The axle of our snow blower carries both wheels. The right wheel is fixed to it; the left one can turn freely on it or be coupled to it.

Along the axle from the machine's centre, positive to the left:
- Frame bushes, 20.04 mm bore: 123 to 139 on both sides.
- Drive gear's hub, 20.1 mm bore: −122.5 to −82.5, with a 6 mm pin at −112.5. The gear's teeth, of 72 mm pitch radius, have their middle at −99.5; its pinion lies above the axle, 27° to the rear.
- Coupling collar, 20.1 mm bore: 191 to 208, with a 6 mm pin at 197.5.
- Right wheel's hub, 20.1 mm bore: −309 to −210, with an M6 bolt across it at −299.
- Left wheel's hub runs on two 20.04 mm bushes. With their flanges it fills 208 to 294 and needs 0.5 mm of end play under a washer held by an M8 bolt.

The tyres' middles are at ±236. With the bucket lifted and the operator pressing on the grips, each wheel carries 810 N. The drive gives up to 145 N·m. Slush and salt; 3,000 a year.

Every hub and bush goes on from an end, so I keep the axle one diameter throughout: C45 bar, sawn, drilled and ground to 19.95 mm. That runs freely in the bushes and slips through the hubs.

It reaches from −309, flush with the right hub, to 294.5 on the left. The left end stands 0.5 mm beyond the wheel's outer bush, so the washer clamps on the axle and leaves the wheel its play. That end is tapped M8, 22 mm deep. Cross holes of 6 mm take the two pins, and one of 6.2 mm the wheel's bolt.

Each wheel overhangs its bush's middle by 105 mm: 810 N × 0.105 m = 85 N·m. That moment stays the same between the bushes, so the weakest section is the gear's pin hole. The drive bends the axle there too, most in reverse with the right wheel driving alone. The gear's teeth then push the axle down with 1,570 N and back with 1,460 N. The first adds 25 N·m to the 85; the second takes 24 N·m off the 70 N·m that the tyre's thrust of 714 N gives fore and aft. Together that is √(110² + 46²) = 120 N·m. At the hole the section modulus falls from 780 to about 380 mm³, so bending gives about 315 MPa, and the full torque raises this to about 385 MPa. Cold-drawn C45 of this size yields at about 410 MPa, which is enough, but with only 6% to spare; normalised bar, at 305 MPa, isn't. The hole's edge should be tested for fatigue.

CAD program (CadQuery, mm):

```python
"""Axle."""

import cadquery as cq

SHAFT, SHAFT_PLAY, PIN = 20, 0.05, 6  # shafts and their spring pins
HUB_PIN = 10
BUSH_LIP = 2
PLATE = 3
FRAME_HALF = 128
INSIDE = FRAME_HALF - PLATE
WHEEL_HUB_Y = 210
FREE_HUB_L = 82
WHEEL_HUB_L = 99
WHEEL_PIN_Y = 299
DOG_Y = 162
DOG_L = 29

GEAR_END = INSIDE - BUSH_LIP - 0.5  # how far out a hub may reach
COLLAR_Y, COLLAR_PIN = DOG_Y + DOG_L, 6.5
AXLE_FROM, AXLE_TO, AXLE_TAP = -WHEEL_HUB_Y - WHEEL_HUB_L, WHEEL_HUB_Y + FREE_HUB_L + BUSH_LIP + 0.5, 22
AXLE_PINS = (HUB_PIN - GEAR_END, COLLAR_Y + COLLAR_PIN)


def cross_holes(d, *pins):
    """Cutters along x for cross holes at the given heights."""
    return cq.Workplane("YZ").pushPoints([(0, z) for z in pins]).circle(d / 2).extrude(SHAFT, both=True)


result = (
    cq.Workplane("XY", origin=(0, 0, AXLE_FROM))
    .circle((SHAFT - SHAFT_PLAY) / 2)
    .extrude(AXLE_TO - AXLE_FROM)
    .cut(cross_holes(PIN, *AXLE_PINS))
    .cut(cross_holes(6.2, -WHEEL_PIN_Y))
    .faces(">Z")
    .workplane()
    .cboreHole(6.8, 8, AXLE_TAP, AXLE_TAP + 4)
)
```
